Under the floor plate of a wheeled robot, a servo's pinion turns a steering hub. The pinion needs a second support from below.

- Datum: the pinion's axis, x toward the hub's axis, which is 60 mm away.
- The pinion is 52 mm over its tips. Its ball bearing sits on a stub with a spigot 14.04 mm in diameter and 4.7 mm long.
- Three 12 mm spacers hang under M4 threads in the floor plate, at a radius of 34 mm and at ±52° and 180°.
- The hub is 76 mm over its teeth, and is lifted past this part when fitted.
- The wheel fork and its drive gear sweep 7 mm below the spacers' lower ends.
- Two servo screws must stay reachable from below, at (0.4, 27.8) and (−26.8, 7.4); on neighbouring corners they are mirrored about the x axis.
- The teeth push with up to 440 N.
- The servo alone must set the pinion's position.

The fork leaves 7 mm of height, so this is a flat 5 mm plate of 6061-T6, laser-cut, with 2 mm to spare. The M4 heads would use that up, so they sink into 9 mm pockets, 3 mm deep.

The outline is a disc of 41 mm radius, which covers the pinion, except at the mesh, and leaves 7 mm round each screw's centre. A bite of 39.5 mm radius round the hub's axis lets its 38 mm teeth pass with 1.5 mm to spare.

The stub's seat is reamed to 14 mm for a press fit. 440 N on 14 x 4.7 mm is 7 MPa. The bearing's middle is 4.5 mm above the plate, 6.85 mm from the seat's, and this lever adds 440 x 6.85 / (14 x 4.7² / 6) = 58 MPa at the seat's ends. 6061-T6 bears these 65 MPa: it yields at 276. The screw holes are 4.5 mm, so the plate can shift 0.25 mm each way. It centres itself on the pinion's bearing, and is tightened last.

Four 5 mm key holes, the two positions and their mirror images, make one plate fit every corner.

The part in CadQuery (millimetres):

```python
"""Steering bridge. Covers the steering pinion from below, and lets the hub's teeth by. The face toward the pinion is z = 0."""

import math
import cadquery as cq

CLEAR = {2: 2.4, 2.5: 2.9, 3: 3.4, 4: 4.5, 5: 5.5, 6: 6.6, 8: 8.5}  # clearance drills
THIN_PLATE = 5
SIDES = (-1, 1)  # right, left
LARGE_LUG_X, LARGE_LUG_ROW = 17, 22  # the large servo's lug threads nearest its output
MODULE = 2
STEER_TEETH = 36
STUB_PILOT_D = 14
BRIDGE_EDGE = 7  # round each spacer's screw
STEER_BRIDGE_R, STEER_NIP = 34, 52  # two of the steering bridge's spacers fill the nips, and keep fingers out
HEAD_POCKET_D, HEAD_POCKET = 9, 3  # sinks the steering bridge's screw heads, clear of fork and drive gear
KEY_WAY_D = 5  # lets a key through the steering bridge to the servo's screws
STEER_SERVO_AT = (36, 48)  # inward from the steering axis: the gears' centre distance of 60


def polar(radius, angle):
    return radius * math.cos(math.radians(angle)), radius * math.sin(math.radians(angle))


def tip_d(teeth):
    return MODULE * (teeth + 2)


def in_plan(x, y):
    """A point given from the pinion, square to the base, in the bridge's frame; the bridge's x points at the steering axis."""
    distance = math.hypot(*STEER_SERVO_AT)
    c, s = STEER_SERVO_AT[0] / distance, STEER_SERVO_AT[1] / distance
    return x * c + y * s, y * c - x * s


STEER_BRIDGE_FEET = [polar(STEER_BRIDGE_R, angle) for angle in (-STEER_NIP, STEER_NIP, 180)]
STEER_LUGS = [in_plan(-LARGE_LUG_ROW, s * LARGE_LUG_X) for s in SIDES]  # the servo's tail is toward the middle
STEER_KEY_WAYS = [(x, s * y) for x, y in STEER_LUGS for s in SIDES]  # for every corner: neighbours are mirrored

hub_teeth = (
    cq.Workplane("XY")
    .center(math.hypot(*STEER_SERVO_AT), 0)
    .circle(tip_d(STEER_TEETH) / 2 + 1.5)
    .extrude(-THIN_PLATE)
)

bridge = (
    cq.Workplane("XY")
    .circle(STEER_BRIDGE_R + BRIDGE_EDGE)
    .extrude(-THIN_PLATE)
    .cut(hub_teeth)
    .edges("|Z")
    .fillet(3)
)
bridge = bridge.faces(">Z").workplane(origin=(0, 0, 0)).hole(STUB_PILOT_D)
bridge = (
    bridge.faces("<Z")
    .workplane(origin=(0, 0, -THIN_PLATE))
    .pushPoints(STEER_BRIDGE_FEET)
    .cboreHole(CLEAR[4], HEAD_POCKET_D, HEAD_POCKET)
)
bridge = (
    bridge.faces(">Z")
    .workplane(origin=(0, 0, 0))
    .pushPoints(STEER_KEY_WAYS)
    .hole(KEY_WAY_D)
)

result = bridge
```
